A gantry's bridge is a plate 88 mm high and 15 mm thick that stands on edge on two level carriage plates, and this part braces it from behind. It meets the bridge's rear face, which has holes for M4 screws at 22, 52 and 82 mm above the foot; the screws reach 6 mm past that face. The carriage plate runs 47.5 mm back from there and has M4 holes 7.5 and 22.5 mm behind the bridge, with screws that reach 7 mm up. A 20 kg payload, with its centre of mass 50 mm in front of the bridge, tips it forward with 10 N m, and at worst two braces carry all of that. A cable tray level with the bridge's top overhangs it by 21.5 mm and should rest on the braces that it passes over. 600 a year.

The two faces that meet bridge and carriage plate set the bridge upright, so they must be truly square. That is why I mill the brace from 10 mm aluminium instead of leaving laser-cut edges.

With two braces at work, each holds 5 N m. Tipping about the bridge's front edge, the rear foot screw is 37.5 mm away and sees about 100 N, far below what an M4 thread in aluminium holds. The 10 mm thickness is there for the threads in its edges: it leaves 3 mm beside each.

The foot uses the full 47.5 mm of the carriage plate. The top is 29 mm long, so the tray's 21.5 mm overhang rests on it. From there the rear edge slopes down to a knee 20 mm above the foot, which saves about 15 % of the metal. The threads are blind, 7.1 mm deep toward the bridge and 9 mm in the foot.

The part in build123d (millimetres):

```python
"""Gusset."""

from typing import NamedTuple
from build123d import *

DOWN = (0, 0, -1)
AFT = (-1, 0, 0)
PITCH = {3: 0.5, 4: 0.7, 5: 0.8, 6: 1, 16: 1.5}  # M16 is the fine thread
CLEARANCE = {3: 3.4, 4: 4.5, 5: 5.5, 6: 6.6}
COUNTERBORE = {4: 7.5, 5: 9, 6: 11}
SUNK_HEAD = {3: (6.72, 2), 5: (11.2, 3), 6: (13.44, 4)}  # ISO 10642: diameter, key
TAP_RUN_OUT = 2  # pitches of drilled hole under a blind thread
REAM_STOCK, REAM_RUN_OUT = 0.2, 1  # a dowel hole is drilled so much smaller, and deeper
DRILL_POINT = 0.3  # its height, in diameters


class Holes(NamedTuple):
    """Like holes in one face. The size is the screw's, or the diameter of a drilled or reamed hole."""
    kind: str  # tapped, clear, counterbored, countersunk, drilled, flat-bottomed or reamed
    size: float
    out: tuple
    mouths: list
    depth: float
    blind: bool = False
    sink: float = 0  # depth of a counterbore


CARRIAGE_L = 110
BRIDGE_H = 88
BRIDGE_T = 15
GUSSET_L, GUSSET_T, GUSSET_TOP, GUSSET_KNEE = (CARRIAGE_L - BRIDGE_T) / 2, 10, 29, 20
GUSSET = [(0, 0), (GUSSET_L, 0), (GUSSET_L, GUSSET_KNEE), (GUSSET_TOP, BRIDGE_H), (0, BRIDGE_H)]
GUSSET_SCREW_Z = (22, 52, 82)
GUSSET_FOOT_X = (7.5, 22.5)
GUSSET_HOLES = [
    Holes("tapped", 4, AFT, [(0, 0, z) for z in GUSSET_SCREW_Z], 7.1, blind=True),
    Holes("tapped", 4, DOWN, [(x, 0, 0) for x in GUSSET_FOOT_X], 9, blind=True),
]


def outline(corners, plane=Plane.XY):
    """A closed sketch through corners (u, v) or (u, v, radius)."""
    with BuildSketch(plane) as sketch:
        with BuildLine():
            Polyline(*[c[:2] for c in corners], close=True)
        make_face()
        for u, v, r in [c for c in corners if len(c) > 2 and c[2]]:
            fillet(sketch.vertices().sort_by_distance((u, v, 0))[0], r)
    return sketch.sketch


def seats(holes, lift=0):
    """Where the screws of these holes bear, Z pointing out; lift is the thickness that they clamp."""
    return [Location(Plane(Vector(at) + Vector(holes.out) * (lift - holes.sink), z_dir=holes.out)) for at in holes.mouths]


def hole_section(holes):
    """Half of a hole's section, as radius and height from its mouth."""
    size, depth = holes.size, holes.depth
    if holes.kind == "counterbored":
        wall = [(COUNTERBORE[size] / 2, 0), (COUNTERBORE[size] / 2, -holes.sink), (CLEARANCE[size] / 2, -holes.sink), (CLEARANCE[size] / 2, -depth)]
    elif holes.kind == "countersunk":
        wall = [(SUNK_HEAD[size][0] / 2, 0), (CLEARANCE[size] / 2, (CLEARANCE[size] - SUNK_HEAD[size][0]) / 2), (CLEARANCE[size] / 2, -depth)]
    else:
        r = (CLEARANCE[size] if holes.kind == "clear" else size) / 2
        wall = [(r, 0), (r, -depth)]
    if holes.kind == "tapped" and holes.blind:
        core = (size - PITCH[size]) / 2
        wall += [(core, -depth), (core, -depth - TAP_RUN_OUT * PITCH[size])]
    if holes.kind == "reamed" and holes.blind:
        wall += [((size - REAM_STOCK) / 2, z) for z in (-depth, -depth - REAM_RUN_OUT)]
    point = DRILL_POINT * size if holes.kind == "drilled" and holes.blind else 0
    return [(0, 0), *wall, (0, wall[-1][1] - point)]


def drill(*patterns):
    """Cuts hole patterns into the part that is being built."""
    for holes in patterns:
        hole = revolve(outline(hole_section(holes), Plane.XZ), Axis.Z, mode=Mode.PRIVATE)
        with Locations(*seats(holes, holes.sink)):
            add(hole, mode=Mode.SUBTRACT)


holes = GUSSET_HOLES

with BuildPart() as part:
    extrude(outline(GUSSET, Plane.XZ), GUSSET_T / 2, both=True)
    drill(*holes)

result = part.part
```
